- Purpose: fixes one landing leg of a drone under its hub plate.
- Datum: the point where the leg's axis meets the plate's underside; x outward, y along the aircraft, z up.
- Leg: carbon tube, 25 mm outside, leaning 12 degrees from vertical toward +x. Its top end lies 5 mm down the axis. It has a 4.1 mm cross hole along y, 19 mm below that end.
- Above the 3 mm plate: four M4 threads at (-27.6, -11.0), (10.6, -33.0), (-8.1, 22.7) and (30.1, 0.7).
- Room: a battery box fills the space beyond y = -23, from 10 mm below the plate. The block that holds the drone's arm hangs 7 mm below the plate's underside, beyond 22.7 mm from the datum, measured at 60 degrees from +x toward +y.
- Load: 522 N upward at the skid, 688 mm down the axis.
- Outdoors, with shocks from landing; 120 a year.

The skid's force acts 688 x sin 12° = 143 mm to one side, so the plate sees 75 N m. That asks for a wide flange and a deep socket in one piece. I mill it from 6061, since a welded joint would lie just where the moment is highest.

The flange is 52 x 56 mm and 8 mm thick, turned 60 degrees to follow the screws. Its heads sink 3 mm, leaving 5 mm under them. At 8 mm it also passes above the battery box.

The post stands straight, and only the bore leans. Stretching its round 32 mm section by 9 mm toward +x keeps metal round the bore down to the mouth, where the axis has moved 8.9 mm. The 25.1 mm bore takes 38 mm of leg, with room for glue and a wall of about 3.4 mm at the sides. A 4.1 mm cross hole takes a bolt as a second hold. The mouth is cut square to the leg and chamfered by 1 mm.

The model, in OpenSCAD:

```openscad
// Right leg socket.

$fn = 96;

CLEAR_M4 = 4.5;
LEAD_IN = 0.5;
M4_HEAD_SEAT = 8;
LEG_D = 25;
LEG_SPLAY = 12;
LEG_X = 87;
LEG_Y = 158;
SOCKET_D = 32;
SOCKET_HEIGHT = 48;
SOCKET_FLANGE = 8;
SOCKET_SEAT = 5;
SOCKET_LEAN = 9;
// along the leg
SOCKET_FLOOR = 5;
SOCKET_BOLT = 24;
SOCKET_MOUTH = 43;
TUBE_PLAY = 0.1;
LEG_BOLT_HOLE = 4.1;
TAB_REACH = 202.5;
BUTT_R = 209;
BLOCK_LENGTH = 59;
BLOCK_WIDTH = 54;
BLOCK_SCREWS = [for (x = [-52, -13], y = [22, -22]) [x, y]];

hand = 1;
eps = 0.01;

function turned(x, y, degrees) =
    [x * cos(degrees) - y * sin(degrees), x * sin(degrees) + y * cos(degrees)];

// A point of the leg's block, seen from the top of the leg.
function from_leg(x, y) =
    let (p = turned(x, y, 60)) [p[0] - LEG_X, hand * (p[1] - LEG_Y)];

socket_screws = [for (s = BLOCK_SCREWS) from_leg(BUTT_R + s[0], s[1])];

module rounded_rectangle(length, width, r) {
    offset(r = r)
        square([length - 2 * r, width - 2 * r], center = true);
}

// Goes down from z = 0.
module bore(diameter, depth, lead_in = 0) {
    translate([0, 0, -depth])
        cylinder(d = diameter, h = depth + eps);
    if (lead_in > 0)
        translate([0, 0, -lead_in])
            cylinder(r1 = diameter / 2, r2 = diameter / 2 + lead_in + eps, h = lead_in + eps);
}

// Turns z to point down the splayed leg.
module along_leg() {
    rotate([0, 180 - LEG_SPLAY, 0])
        children();
}

module flange() {
    translate([0, 0, -SOCKET_FLANGE])
        linear_extrude(SOCKET_FLANGE)
            translate(from_leg((BUTT_R - BLOCK_LENGTH + TAB_REACH) / 2, 0))
                rotate(hand * 60)
                    rounded_rectangle(TAB_REACH - BUTT_R + BLOCK_LENGTH - 0.5, BLOCK_WIDTH + 2, 5);
}

module socket() {
    translate([0, 0, -SOCKET_HEIGHT])
        linear_extrude(SOCKET_HEIGHT)
            hull()
                for (x = [0, SOCKET_LEAN])
                    translate([x, 0])
                        circle(d = SOCKET_D);
}

difference() {
    union() {
        flange();
        socket();
    }

    along_leg() {
        // the mouth is square to the leg
        translate([-2 * SOCKET_D, -2 * SOCKET_D, SOCKET_MOUTH])
            cube([4 * SOCKET_D, 4 * SOCKET_D, SOCKET_HEIGHT]);
        translate([0, 0, SOCKET_MOUTH])
            bore(LEG_D + TUBE_PLAY, SOCKET_MOUTH - SOCKET_FLOOR, 2 * LEAD_IN);
        translate([0, 0, SOCKET_BOLT])
            rotate([90, 0, 0])
                cylinder(d = LEG_BOLT_HOLE, h = SOCKET_D + 2 * eps, center = true);
    }

    for (p = socket_screws)
        translate(p) {
            translate([0, 0, -SOCKET_FLANGE])
                rotate([180, 0, 0])
                    bore(M4_HEAD_SEAT, SOCKET_FLANGE - SOCKET_SEAT);
            bore(CLEAR_M4, SOCKET_FLANGE + eps);
        }
}
```
